This is the fixed inner part of a drone's front arm, between a socket in the body and a folding hinge. Both have seats of 40.1 mm bore, 49.5 mm deep in the socket and 43 mm in the hinge, and their stops are 284.5 mm apart. M3 screws reach in from above and below, 10 mm from the socket's stop; a 3 mm pin from above, 16 mm short of the hinge's stop, sets the hinge upright while the adhesive cures. A rotor lifts with up to 200 N, 736 mm beyond the socket's mouth. A 10 mm bundle of power leads and thin antenna cables passes inside. Mass matters, since the aircraft is near its limit. The arm works in spray and sun, and 2,000 are needed yearly.

Bending decides the section: 200 N x 736 mm is 147 N m at the socket's mouth. A 40 mm tube with a 2 mm wall has a section modulus of 2,161 mm³, so the stress is 68 MPa. Phenolic laminate would bear that, at roughly 100 MPa, and the tube would weigh about 94 g. But it is too flexible: at a modulus of about 7 GPa, the 192 mm between the seats alone would let the rotor rise about 52 mm and tilt nearly 5° under 200 N. That is too much for a rotor that steers the aircraft, so the tube is of carbon fibre in epoxy, laid mainly lengthwise, with at least 70 GPa along the tube. It bears several hundred MPa, and cuts the rise to about 5 mm and the tilt to about 0.5°. The tube weighs about 105 g; aluminium of the same size would be as stiff, but weigh 183 g.

The arm's outer tube has the same section. In phenolic laminate, its 330 mm between hinge and motor would still let the rotor rise about 16 mm and tilt about 3°, so its designer is asked for the same carbon fibre. What flexing remains has to be tested in flight.

Stock tube is sawn to 284.5 mm, so it reaches both stops. The 36 mm bore leaves ample room for the cables. The 3.2 mm screw holes and the 3 mm pin hole all lie inside the metal seats, where socket and hinge support the wall; none weakens the free length. In spray, carbon fibre corrodes aluminium that it touches, so the adhesive fills both seats all round and coats the sawn ends and the edges of the holes. A UV-resistant lacquer on the free length keeps the sun off the epoxy.

The part in FreeCAD (millimetres):

```python
"""Front tube, of carbon fibre laid mainly lengthwise, with at least 70 GPa along the tube. X runs outward along the arm from the aircraft's centre, and Z is up: the socket's stop is at x = 108.5, the hinge's at x = 393."""

import FreeCAD as App
import Part
from FreeCAD import Vector

DOWN = Vector(0, 0, -1)
EAST = Vector(1, 0, 0)
BOTH = (-1, 1)


def hole(at, along, d, depth):
    return Part.makeCylinder(d / 2, depth + 0.5, at - along * 0.5, along)


ROTOR_R = 1789 / 2
FRONT_ARM = 786
TUBE_D, TUBE_WALL = 40, 2
TUBE_R = TUBE_D / 2
HINGE_R = 408
SOCKET_STOP = 28.5
CROSS_X = 38.5
CRADLE_STOP = -15
CRADLE_HALF = 26
CLOCK_D = 3
CLOCK_INNER_X = -31


def inner_clock(x):
    """The 3 mm pin's hole, from above through the hinge's seat and the tube's upper wall; x is where the arm folds."""
    return [hole(Vector(x + CLOCK_INNER_X, 0, CRADLE_HALF), DOWN, CLOCK_D, 11)]


def rod(d, x0, x1, bore):
    """A tube along X that is d across."""
    points = [Vector(x0, bore / 2, 0), Vector(x1, bore / 2, 0), Vector(x1, d / 2, 0), Vector(x0, d / 2, 0)]
    profile = Part.Face(Part.makePolygon(points + points[:1]))
    return profile.revolve(Vector(0, 0, 0), EAST, 360)


def inner_tube_holes(length):
    return [hole(Vector(ROTOR_R - length - SOCKET_STOP + CROSS_X, 0, s * TUBE_R), Vector(0, 0, -s), 3.2, 5) for s in BOTH] + inner_clock(HINGE_R)


length = FRONT_ARM

tube = rod(TUBE_D, ROTOR_R - length, HINGE_R + CRADLE_STOP, bore=TUBE_D - 2 * TUBE_WALL)
tube = tube.cut(inner_tube_holes(length))

result = tube
Part.show(result)
```
